- Removable fingertip of a robot hand. It hides the knots of two pull lines and touches what the finger grasps. Datum: its joint with the last finger link at z 0, on the finger's axis, tip toward +z.
- The link ends in a section 15 (x) by 15.4 (y) with rounded corners. A spigot stands on it, 10.4 across and 5 long, with a flat at y 3.5.
- The flat has a hole for a 2.2 x 6.5 tapping screw at z 2.6. The screw's head is 4.2 across and 1.8 high, and mustn't stand out.
- Knots sit on the spigot's end at x ±2.4, y -1.3, with their tails tied together above; leave them at least 4 mm.
- It presses on objects with up to 10 N.
- Users take it off to change a line.
- The finger may grow by 14 mm at most.
- 5 a year.

The tip is a hollow thimble, 12 mm long, that starts with the link's section and rounds off to a blunt point.

Inside, a 10.8 bore fits over the spigot with 0.2 a side. It runs 1 mm past the spigot's end and then closes in a cone to a depth of 10.4. The cone leaves 5.4 mm of height in the middle and about 4.3 over the knots. It also lets the tip print standing on its rim with no support inside, which would have to be picked out through the rim. Fine layers smooth the outside. The wall is thinnest, about 1.2, where the cone begins; 1.6 remain at the very end.

One screw holds it. The bore has a flat at y 3.5 that lies on the spigot's, so the tip can't turn. Under the screw's head 1.8 mm of plastic is left, and 4.7 mm of screw bites in the spigot. The head lies in a slot 2.4 deep, open toward the rim, so it stays under the skin.

PLA is hard and rather smooth; it bears 10 N easily.

The model, in CadQuery:

```python
"""Index tip."""

import cadquery as cq

SNUG = 0.2  # between pieces that are pushed together or glued
SMALL_CLEAR_D = 2.4
SMALL_HEAD_ROOM_D = 4.6
HALF = 7.5
WIDTH = 16
CAP = 12
SPIGOT_L = 5
KNOT_X = 2.4
TIP_SCREW_Z = 2.6
TIP_SCREW_SINK = 2.7
TIP_WALL = 1.8
CAP_ROWS = [(0, 1), (0.3, 0.96), (0.6, 0.83), (0.82, 0.62), (0.95, 0.38), (1, 0.16)]  # share of length, share of girth


def finger_section(z, width, share=1.0):
    """A link's section."""
    depth = 2 * HALF
    return (
        cq.Sketch()
        .rect(depth * share, width * share)
        .vertices()
        .fillet((min(depth, width) / 2 - 1.8) * share)
        .reset()
        .moved(cq.Location((0, 0, z)))
    )


spigot_d = min(2 * HALF, WIDTH) - 4.6
r = spigot_d / 2 + SNUG

# The seat of the screw's head; the spigot's flat lies TIP_WALL under it.
screw_y = WIDTH / 2 - TIP_SCREW_SINK

beyond_flat = cq.Workplane("XY", origin=(-20, screw_y - TIP_WALL, -1)).box(40, 20, 41, centered=False)

socket = (
    cq.Workplane("XZ")
    .polyline([(0, 0), (r + 0.3, 0), (r, 0.3), (r, SPIGOT_L + 1), (KNOT_X - 0.6, SPIGOT_L + r), (0, SPIGOT_L + r)])
    .close()
    .revolve(360, (0, 0), (0, 1))
    .cut(beyond_flat)
)

screw_hole = (
    cq.Workplane("XZ", origin=(0, screw_y, TIP_SCREW_Z))
    .circle(SMALL_CLEAR_D / 2)
    .extrude(TIP_WALL)
)

head_room = (
    cq.Workplane("XZ", origin=(0, screw_y, 0))
    .slot2D(2 * TIP_SCREW_Z + SMALL_HEAD_ROOM_D, SMALL_HEAD_ROOM_D, 90)
    .extrude(-TIP_SCREW_SINK)
)

result = (
    cq.Workplane("XY")
    .placeSketch(*[finger_section(z * CAP, WIDTH - 0.6, share) for z, share in CAP_ROWS])
    .loft()
    .cut(socket)
    .cut(screw_hole)
    .cut(head_room)
)
```
